This is the left wall of a bench machine's base, and it carries one column of a bridge. Datum: lower front corner of the inner face, y rearwards, z up.

- Inside, five cross bars butt on, each with two M6 end threads at ±10 mm in y. Three are centred at y 20, 218 and 416, z 103.3, each with a 5 mm dowel on centre, 8 mm proud. Two are at y 27 and 490, z 11.4.
- Outside, the column covers y 430 to 520: M6 screws at y 450 and 500, z 35 and 98; 5 mm dowels at y 475, z 30 and 103.
- Outer skin: M4 at y 55, 235 and 385, z 28 and 86.
- Rear panel at y 520: M4 at z 28 and 100, 9.5 mm outside the inner face.
- Deck top: z 114.3.
- Seven cables, 3 to 5 mm thick, pass outwards between y 450 and 500 near z 67.

When the bridge's carriage runs into an end stop, the column brings 425 N sideways at z 411, either way. Indoor use; 200 a year.

The column's side force is the main load. Pulling outwards, it puts 425 N × (411 − 35) / 63 = 2.5 kN on the upper row of screws, or 1.3 kN each, which M6 threads through 19 mm of aluminium carry easily.

I use 6061 flat bar, 114.3 × 19.05 mm, milled to 520 mm and drilled mostly from the outer face. The stock section already gives the height up to the deck. Its thickness also leaves room for M4 threads in the rear edge.

The cross bars' screw heads sink into counterbores 7 mm deep, because column and skin must lie flat over them. That leaves 12 mm under each head. The cross bars' dowels enter reamed holes with a slight clearance; the column's are pressed 10 mm deep.

The cables share one window, 58 × 30 mm with 7 mm corners. It lies between the two rows of column screws and leaves 13 mm of metal below the upper ones.

The model, in CadQuery:

```python
"""Base side left."""

import cadquery as cq


def pm(half, middle=0):
    """Two places, one on each side of a middle."""
    return [middle - half, middle + half]


def row(count, pitch, middle=0):
    return [middle + (k - (count - 1) / 2) * pitch for k in range(count)]


SHEET = 1.52
THICK = 1.9
PITCH = {3: 0.5, 4: 0.7, 5: 0.8, 6: 1, 8: 1.25}
CLEAR = {3: 3.4, 4: 4.5, 5: 5.5, 6: 6.6, 8: 9}
COUNTERBORE = {3: 6.1, 4: 7.8, 5: 9.5, 6: 11}
TIGHT, EASY, DOWEL_LEAD = -0.02, 0.02, 0.3  # reamed holes against their dowels, and the lead-in
BASE_DEPTH, BASE_H, SIDE_T = 520, 114.3, 19.05
BAR_H = 19.05
BAR_SCREWS = pm(10)
CROSS_YS, CROSS_Z = row(3, 198, 218), BASE_H - SHEET - BAR_H / 2
FOOT_YS, FOOT_Z = [27, 490], THICK + BAR_H / 2
REAR_SCREWS = [28, 100]
SKIN_SCREWS = [55, 235, 385], [28, 86]
COLUMN_D = 90
COLUMN_Y = BASE_DEPTH - COLUMN_D / 2
COLUMN_BOLTS, COLUMN_DOWELS, COLUMN_DOWEL_IN = (pm(25), [35, 98]), (0, [30, 103]), 10
LOW_WINDOW = (0, 67, 58, 30)

OUTER = cq.Workplane("YZ", origin=(SIDE_T, 0, 0))
INNER = cq.Workplane("ZY")
REAR = cq.Workplane("ZX", origin=(SIDE_T / 2, BASE_DEPTH, 0))


def tapped(part, face, points, m, depth):
    """Blind threads; the tap drill goes three pitches further."""
    return (
        part.copyWorkplane(face)
        .pushPoints(points)
        .cboreHole(round(m - PITCH[m], 1), m, depth, depth + 3 * PITCH[m])
    )


def dowel_holes(part, face, points, d, depth, fit=EASY):
    return (
        part.copyWorkplane(face)
        .pushPoints(points)
        .cskHole(d + fit, d + fit + 2 * DOWEL_LEAD, 90, depth)
    )


def dowel_seats(part, face, points, d, depth, fit=TIGHT):
    """Blind seats; the dowel is pressed down to the step where the reamer stopped."""
    part = dowel_holes(part, face, points, d, depth, fit)
    return part.copyWorkplane(face).pushPoints(points).hole(d - 0.2, depth + 0.3 * d + 0.7)


def bar_bolts():
    return ([(y + d, CROSS_Z) for y in CROSS_YS for d in BAR_SCREWS]
            + [(y + d, FOOT_Z) for y in FOOT_YS for d in BAR_SCREWS])


def base_side():
    side = cq.Workplane("XY").box(SIDE_T, BASE_DEPTH, BASE_H, centered=False)
    side = side.copyWorkplane(OUTER).pushPoints(bar_bolts()).cboreHole(CLEAR[6], COUNTERBORE[6], 7)
    side = (
        side.copyWorkplane(OUTER)
        .pushPoints([(COLUMN_Y + y, z) for y in COLUMN_BOLTS[0] for z in COLUMN_BOLTS[1]])
        .hole(6)
    )
    side = dowel_seats(
        side, OUTER, [(COLUMN_Y + COLUMN_DOWELS[0], z) for z in COLUMN_DOWELS[1]], 5, COLUMN_DOWEL_IN
    )
    side = dowel_holes(side, INNER, [(CROSS_Z, y) for y in CROSS_YS], 5, SIDE_T)
    side = tapped(side, OUTER, [(y, z) for y in SKIN_SCREWS[0] for z in SKIN_SCREWS[1]], 4, 10)
    return tapped(side, REAR, [(z, 0) for z in REAR_SCREWS], 4, 10)


y, z, w, h = LOW_WINDOW
cable_way = (
    cq.Workplane("YZ")
    .center(COLUMN_Y + y, z)
    .rect(w, h)
    .extrude(SIDE_T)
    .edges("|X")
    .fillet(7)
)

result = base_side().cut(cable_way).mirror("YZ")
```
